- Front half of a robot's white upper body, a part that people see and lean on (100 N).
- Datum: floor and robot's centre; x toward the rear, z up.
- Below: a band, its top at z 812, its front at x −135 and its sides at y ±226.
- Behind: the rear half, along a seam at x 2, z 812 that leans forward by 5.5 degrees. The body is about 470 mm wide there, growing to 484. M4 screws come through the rear half, 12 mm behind the seam, at z 835, 1,007 and 1,174 on each side.
- Above: a console, on a plane through x 0, z 1,240 that rises 29 degrees toward the rear. Its lip hangs down the front through (y, z) ±106, 1,034; ±134, 1,130; ±215, 1,157; its 3 mm wall lies outside that line, toward the shell.
- A round boss, 176 mm across, centred at z 747.
- The frame inside reaches x −110, y ±211.
- 40 a year.

A large curved skin at 40 a year calls for vacuum forming: one cheap form, ABS sheet of about 6 mm, which the 145 mm deep draw roughly halves to the 3 mm wall, then a router for every edge, and white paint.

The form draws along x, so the sides must open toward the seam. They leave it at 3.2 degrees and are crowned to a 1,900 mm radius, which also stiffens them against a leaning hand. The front corners are 35 mm in radius. The front stands near x −143 at the foot and leans out to about −165 under the console, well clear of the frame.

The router cuts the seam and the sloping shoulder. It also cuts a notch of 88.5 mm radius for the boss, which takes 23 mm out of the lower edge, and a scoop 4.6 mm outside the line of the console's lip, which leaves a gap of about 1.4 mm round the lip's own wall. Gaps at the band and the seam are 0.4 mm.

The shell has no screw holes. Threaded blocks glued behind its edge take the rear half's screws, so the front stays plain.

Without ribs the front is too soft to lean on. Between notch and scoop only 194 mm of its height is left; as a flat strip 3 mm thick and 450 mm long with fixed ends (ABS, 2,200 MPa), that gives by about 50 mm under 100 N. So two ABS ribs, 6 mm thick, 20 mm deep and 360 mm long, are glued across its inside at z 860 and 1,005. They leave 45 mm of the strip bare at each end, and so make it some 21 times as stiff: it then gives by about 2.4 mm. Their inner edges end at least 11 mm short of the frame.

The part in CadQuery (millimetres):

```python
"""Upper front shell."""

import math
import cadquery as cq

FAR = 400  # reach of a cut that goes right through
SHEET, PLATE, THICK = 3.04, 4.76, 6.35  # stock thicknesses


def sin(degrees):
    return math.sin(math.radians(degrees))


def cos(degrees):
    return math.cos(math.radians(degrees))


def tan(degrees):
    return math.tan(math.radians(degrees))


BASE_Z = 28
FLOOR_Z = BASE_Z + THICK
POST_L = 146
DECK_Z = FLOOR_Z + POST_L
DECK_TOP = DECK_Z + PLATE
LOWER_POST_L = 621
MID_Z = DECK_TOP + LOWER_POST_L
MID_TOP = MID_Z + SHEET
WALL = 3  # of every formed shell
GAP = 0.4  # at every seam
HALF_CROWN, SEAM_DRAFT = 1900, 3.2  # ends of the white shells, and their slope at the seam
WAIST_TOP = MID_TOP + WALL
UPPER_SHELL = [  # z, front, half width, corner radius
    (780, -144, 234, 35),
    (900, -143, 237, 35),
    (1020, -148, 240, 35),
    (1140, -165, 242, 35),
    (1260, -175, 242, 35),
    (1380, -177, 242, 35),
]
UPPER_Z = WAIST_TOP + GAP
UPPER_SEAM = (2, 5.5)  # x of the seam at the waist's top, and its lean toward the front
BOSS_Z = 747
BOSS_D = 176
SHOULDER_Z, SHOULDER_SLOPE = 1240, 29  # the white shells end on this plane
NOTCH = [(106, 1034), (134, 1130), (215, 1157)]  # half of the lip's outline on the front: y, z
NOTCH_R = (16, 18)
NOTCH_ROOM = 4.6
RIB_Z, RIB_L, RIB_DEPTH, RIB_T = (860, 1005), 360, 20, 6  # glued across the inside of the front, which people lean on


def seam_x(z):
    x, lean = UPPER_SEAM
    return x - (z - WAIST_TOP) * tan(lean)


def half_plan(z, front, half, corner, inset=0):
    """Plan of the shell half at z, from its flat face to past the seam."""
    start, end = front + inset, seam_x(z) + 60 + inset
    crown, r = HALF_CROWN - inset, corner - inset
    cx = seam_x(z) + HALF_CROWN * sin(SEAM_DRAFT)
    cy = half - HALF_CROWN * cos(SEAM_DRAFT)

    def crown_y(x):
        return cy + math.sqrt(crown**2 - (x - cx) ** 2)

    # the corner's arc touches the flat face at corner_y and the crown at touch_x
    corner_y = cy + math.sqrt((crown - r) ** 2 - (start + r - cx) ** 2)
    touch_x = cx + (start + r - cx) * crown / (crown - r)
    mid_x = (touch_x + end) / 2
    return (
        cq.Workplane("XY", origin=(0, 0, z))
        .moveTo(start, corner_y)
        .lineTo(start, -corner_y)
        .tangentArcPoint((touch_x, -crown_y(touch_x)), relative=False)
        .threePointArc((mid_x, -crown_y(mid_x)), (end, -crown_y(end)))
        .lineTo(end, crown_y(end))
        .threePointArc((mid_x, crown_y(mid_x)), (touch_x, crown_y(touch_x)))
        .tangentArcPoint((start, corner_y), relative=False)
        .close()
        .val()
    )


def half_body(inset=0):
    """The front half of the upper body, longer than its shell at every edge."""
    return cq.Solid.makeLoft([half_plan(*section, inset) for section in UPPER_SHELL])


inner = half_body(WALL)

# side view of the shell's extent: waist, seam and shoulder
lean = UPPER_SEAM[1]
seam_gap = GAP / 2 / cos(lean)
top_x = (seam_x(SHOULDER_Z) - seam_gap) / (1 + tan(SHOULDER_SLOPE) * tan(lean))
extent = (
    cq.Workplane("XZ")
    .polyline([
        (-FAR, UPPER_Z),
        (seam_x(UPPER_Z) - seam_gap, UPPER_Z),
        (top_x, SHOULDER_Z + top_x * tan(SHOULDER_SLOPE)),
        (-FAR, SHOULDER_Z - FAR * tan(SHOULDER_SLOPE)),
    ])
    .close()
    .extrude(FAR, both=True)
)
shell = cq.Workplane(obj=half_body()).cut(cq.Workplane(obj=inner)).intersect(extent)

# what the boss and the console's lip take from the front
front = cq.Workplane("YZ", origin=(-110, 0, 0))
boss = front.center(0, BOSS_Z).circle(BOSS_D / 2 + 0.5).extrude(-100)

points = [*NOTCH, (NOTCH[-1][0], NOTCH[-1][1] + 200)]  # open toward the top
notch = (
    cq.Workplane("YZ", origin=(-110, 0, 0))
    .polyline(points + [(-y, z) for y, z in points[::-1]])
    .close()
    .offset2D(NOTCH_ROOM, "intersection")
    .extrude(-100)
)
# the room widens the outer corners and tightens the inner ones
for (_, z), radius in zip(NOTCH, (NOTCH_R[0] + NOTCH_ROOM, NOTCH_R[1] - NOTCH_ROOM)):
    notch = notch.edges("|X").filter(lambda e: abs(e.Center().z - z) < 2 * NOTCH_ROOM).fillet(radius)

shell = shell.cut(boss).cut(notch)

for z in RIB_Z:  # drawn as one with the shell, from the middle of its wall
    across = cq.Edge.makeLine(cq.Vector(-FAR, 0, z), cq.Vector(0, 0, z)).intersect(inner)
    inside_x = min(v.X for v in across.Vertices())
    rib = cq.Workplane("XY", origin=(inside_x - WALL / 2, 0, z)).box(
        RIB_DEPTH + WALL / 2, RIB_L, RIB_T, centered=(False, True, True)
    )
    shell = shell.union(rib)

result = shell
```
